A small servo turns this spool to set how hard a hydraulic prosthetic knee resists bending. Heights are from the servo's nose.

The hardcoat-free aluminium bore is 7 mm, from 2.2 to 14.5 mm; below it is a 9 mm recess. At 10.5 mm a 3.3 mm port enters from one side, with an equal blind pocket opposite; the outlet crosses at 90 degrees to them. The servo's sprung tang is 5 x 1.66 mm and stands 1.5 mm high. It is rated at 0.08 N m.

Over 58 degrees of turn, anticlockwise as seen from the end away from the servo, the port must go from open to shut. It should be covered by 28 degrees, then be metered finely up to 53. At 43 degrees, the standing position, about 0.05 mm² stays open.

Oil at up to 230 bar and 70 C; it mustn't leak toward the servo. Yearly need: 150.

The servo is weak and the oil pressure high, so balance comes first. Pressed to one side, 230 bar on a 3.3 mm port push with 197 N; at a friction of 0.1 that takes 0.07 N m, nearly all that the servo is rated for.

Two flats therefore leave a blade 5 mm thick and 4.4 high that covers port and pocket together. A 1.2 mm hole through it gives both the same pressure. Small vents join the two flats and the end, so the high pressure pushes the spool neither sideways nor down.

A V notch 0.35 mm deep begins at the blade's leading edge and runs out along its round face. That gives the fine metering after the edge has covered the port.

The spool is 420 stainless steel, turned, milled and ground to 6.99 mm to suit its own bore. An 8.6 mm collar locates it in the recess, an O-ring groove seals the servo end, and a 1.6 mm slot grips the sprung tang without backlash.

CAD program (build123d, mm):

```python
"""Valve spool; z from its own lower end, which lies 0.1 mm above the servo's nose.

GALLERY_Z and SPOOL_Z are heights from another zero, in the damper; only their difference counts here.
"""

import math
from collections import namedtuple
from build123d import *

X, Y, Z = Vector(1, 0, 0), Vector(0, 1, 0), Vector(0, 0, 1)
SIDES = (-1, 1)
CUT = Mode.SUBTRACT
COARSE = {2: 0.4, 2.5: 0.45, 3: 0.5, 4: 0.7, 5: 0.8, 6: 1, 8: 1.25}
EDGE = 0.3  # chamfer on turned edges and at the mouths of seats
DRILL_POINT = 140
Bore = namedtuple("Bore", "at way d depth kind pitch sink angle", defaults=("drill", 0, 0, 90))
Profile = namedtuple("Profile", "outside inside threads", defaults=((), ()))


def sin(degrees):
    return math.sin(math.radians(degrees))


def cos(degrees):
    return math.cos(math.radians(degrees))


def tan(degrees):
    return math.tan(math.radians(degrees))


def radial(degrees):
    return Vector(cos(degrees), sin(degrees), 0)


def along(at, way):
    """The place of a piece whose z axis points that way."""
    return Plane(origin=at, z_dir=way).location


GALLERY_Z = 62.5
SPOOL_D = 7
SPOOL_Z = 52.1
SPOOL_LAND, SPOOL_COLLAR, SPOOL_SEAL = SPOOL_D - 0.01, 8.6, (5.3, 1)  # ground to its own bore: shut, it lets the knee sink by 2 degrees a second under 100 N m
SPOOL = Profile([(SPOOL_COLLAR, 0), (SPOOL_COLLAR, 2), (SPOOL_LAND, 2), (SPOOL_LAND, 4), (SPOOL_SEAL[0], 4), (SPOOL_SEAL[0], 5.4), (SPOOL_LAND, 5.4), (SPOOL_LAND, 14)])
BLADE_T, BLADE_H, BLADE_Z, SPOOL_SLOT = 5, 4.4, GALLERY_Z - SPOOL_Z, (1.6, 1.5)
SPOOL_HOLES = [Bore((0, SPOOL_D / 2, BLADE_Z - 0.7), -Y, 1.2, SPOOL_D + 0.2), Bore((BLADE_T / 2, 0, BLADE_Z + 1.5), -X, 1, BLADE_T + 0.3), Bore((0, 0, 14), -Z, 0.8, 2)]
NOTCH_AT, NOTCH_DEPTH = 45, 0.35  # degrees from the blade's middle


def rect(a0, a1, b0, b1, r=0):
    return [(a0, b0, r), (a1, b0, r), (a1, b1, r), (a0, b1, r)]


def centred(a, b, r=0):
    return rect(-a / 2, a / 2, -b / 2, b / 2, r)


def outline(corners):
    """A face through the corners, each rounded by its own radius."""
    spots, bends = [Vector(*c[:2]) for c in corners], []
    for k, (corner, p) in enumerate(zip(corners, spots)):
        r = corner[2] if len(corner) > 2 else 0
        a, b = (spots[k - 1] - p).normalized(), (spots[(k + 1) % len(spots)] - p).normalized()
        half = math.acos(max(-1, a.dot(b))) / 2
        bends.append([p + a * (r / math.tan(half)), p + (a + b).normalized() * (r / math.sin(half) - r), p + b * (r / math.tan(half))] if r else [p])
    edges = []
    for bend, following in zip(bends, bends[1:] + bends[:1]):
        if len(bend) == 3:
            edges.append(Edge.make_three_point_arc(*bend))
        if (following[0] - bend[-1]).length > 1e-6:
            edges.append(Edge.make_line(bend[-1], following[0]))
    return Face(Wire(edges))


def plan(corners, z0, z1, mode=Mode.ADD):
    """Extrudes an (x, y) outline."""
    extrude(Plane.XY.offset(z0) * outline(corners), z1 - z0, dir=Z, mode=mode)


def side(corners, y0, y1, mode=Mode.ADD):
    """Extrudes an (x, z) outline."""
    extrude(Plane.XZ.offset(-y0) * outline(corners), y1 - y0, dir=Y, mode=mode)


def pilot(hole):
    """Diameter and depth of what is drilled before a tap or reamer, and whether it ends in a point."""
    pitch = hole.pitch or COARSE.get(hole.d, 0)
    if hole.kind == "tap":
        return hole.d - pitch, hole.depth + 2 * pitch, True
    if hole.kind == "port":
        return hole.d - pitch, hole.depth + 1.7 * pitch, False
    if hole.kind == "ream" and hole.d <= 20:
        return round(hole.d - 0.2, 1), hole.depth + 0.6, True
    return hole.d, hole.depth, hole.kind == "drill"


def point_length(d):
    return d / 2 * cos(DRILL_POINT / 2) / sin(DRILL_POINT / 2)


def drill(holes):
    for hole in holes:
        d, depth, pointed = pilot(hole)
        mouth = [(hole.sink / 2, 0), (hole.d / 2, (hole.sink - hole.d) / 2 / tan(hole.angle / 2))] if hole.sink else [(hole.d / 2, 0)]
        beyond = [(d / 2, hole.depth), (d / 2, depth)] if depth > hole.depth else []
        section = outline([(0, 0), *mouth, (hole.d / 2, hole.depth), *beyond, (0, depth + pointed * point_length(d))])
        add(along(hole.at, hole.way) * Solid.revolve(Plane.XZ * section, 360, Axis.Z), mode=CUT)


def contour(profile):
    """The closed half section (radius, z, arc), up the outside and down the inside, with its square outer corners chamfered."""
    outside = [(p[0] / 2, p[1], p[2] if len(p) > 2 else 0) for p in profile.outside]
    low, high, inside = outside[0][1], outside[-1][1], list(profile.inside)
    inside = [(0, low)] * (not inside or inside[0][1] > low) + inside + [(0, high)] * (not inside or inside[-1][1] < high)
    arcs = [-p[2] if len(p) > 2 else 0 for p in inside[1:]] + [0]
    loop, out = outside + [(p[0] / 2, p[1], arc) for p, arc in zip(inside, arcs)][::-1], []
    for before, (r, z, arc), after in zip(loop[-1:] + loop, loop, loop[1:] + loop[:1]):
        a, b = Vector(r - before[0], z - before[1]), Vector(after[0] - r, after[1] - z)
        size = next((0.65 * t.pitch for t in profile.threads if t.male and (t.d / 2, t.start) == (r, z)), EDGE)
        if r and not arc and not after[2] and min(a.length, b.length) > 0.9 and a.normalized().cross(b.normalized()).Z > 0.999:
            out += [(r + v.X, z + v.Y, 0) for v in (a.normalized() * -size, b.normalized() * size)]
        else:
            out.append((r, z, arc))
    return out


def turn(profile):
    loop = contour(profile)
    with BuildSketch(Plane.XZ) as section:
        with BuildLine():
            for a, b in zip(loop, loop[1:] + loop[:1]):
                RadiusArc(a[:2], b[:2], -b[2]) if b[2] else Line(a[:2], b[:2])
        make_face()
    revolve(section.sketch, Axis.Z)


def plain_spool():
    width, depth = SPOOL_SLOT
    with BuildPart() as spool:
        turn(SPOOL)
        for s in SIDES:
            side(rect(s * BLADE_T / 2, s * SPOOL_D, BLADE_Z - BLADE_H / 2, BLADE_Z + BLADE_H / 2), -SPOOL_D, SPOOL_D, CUT)
        plan(centred(10, width), 0, depth, CUT)
        drill(SPOOL_HOLES)
    return spool.part


root, out = SPOOL_LAND / 2 - NOTCH_DEPTH, radial(NOTCH_AT - 90)
with BuildPart() as spool:
    add(plain_spool())
    extrude(Plane(Z * BLADE_Z, out, out.cross(Z)) * outline([(root, 0), (root + 1, -1), (root + 1, 1)]), SPOOL_D / 2, both=True, mode=CUT)

result = spool.part
```
